- Ties together the two wooden supports that carry a spinning wheel's axle, and keeps them from racking.
- Heights are from the floor. The supports' inner faces each lean inward by 12° and are 219 mm apart at 218 mm height.
- The supports are 22 mm thick and about 35 mm wide fore and aft at this place.
- At assembly, one support is pushed toward the other parallel to the axle, which is horizontal and square to the wheel's plane.
- Free height: the rim passes at 290 mm, and the treadle arm rises to 120 mm.
- Worst load, with a foot resting on the treadle: 18 Nm of racking and 100 N of shear at the rear support.
- Heated living rooms; 2,000 a year.

The racking moment sets the height of this piece. I use a beech board 100 mm high and 18 mm thick, centred 218 mm above the floor, with the grain running from support to support. Its top is then 22 mm below the rim's lowest point.

Two 8 mm dowels at each end stand 50 mm apart. The moment puts 18 / 0.05 = 360 N on each, or about 1 MPa on the glue over 15 mm of depth in the support. The board itself sees only 0.6 MPa.

The ends are cut at 12° to lie flat on the supports. The dowel holes don't follow those faces: they run parallel to the axle, because the frame closes that way and square-drilled dowels would jam. Each hole is 8.1 mm wide and 20.5 mm deep, which leaves about 5 mm of wood to either face.

The piece is routed from planed board and drilled in a jig. Its long edges are rounded to 3 mm, and it is lacquered with the glue faces bare.

The model, in CadQuery:

```python
"""Cross rail, about its own middle, which is 218 mm above the floor; x runs from support to support and y is up."""

import math

import cadquery as cq

EDGE_R = 3
GLUE_GAP = 0.1
CROSS_DOWEL = (8, 35)
DOWEL_IN = 15
AXLE_Z = 570
LEAN = 12
SUPPORT_Y = 46
SUPPORT_T = 22
CROSS_T, CROSS_Z, CROSS_H = 18, 218, 100
SIDES = (-1, 1)


def half_length(y):
    """From the middle of the rail to the inner face of a leaning support, at height y on the rail."""
    lean = math.radians(LEAN)
    return SUPPORT_Y + (AXLE_Z - CROSS_Z - y) * math.tan(lean) - SUPPORT_T / 2 / math.cos(lean)


bottom, top = half_length(-CROSS_H / 2), half_length(CROSS_H / 2)

result = (
    cq.Workplane("XY")
    .polyline([(-bottom, -CROSS_H / 2), (bottom, -CROSS_H / 2), (top, CROSS_H / 2), (-top, CROSS_H / 2)])
    .close()
    .extrude(CROSS_T / 2, both=True)
    .edges("|X")
    .fillet(EDGE_R)
)

# parallel to the axle, so that the frame closes along it
hole_d = CROSS_DOWEL[0] + GLUE_GAP
hole_depth = CROSS_DOWEL[1] - DOWEL_IN + 0.5
for s in SIDES:
    for k in SIDES:
        y = k * CROSS_H / 4
        hole = (
            cq.Workplane("YZ", origin=(s * (half_length(y) - hole_depth), y, 0))
            .circle(hole_d / 2)
            .extrude(s * 2 * hole_depth)
        )
        result = result.cut(hole)
```
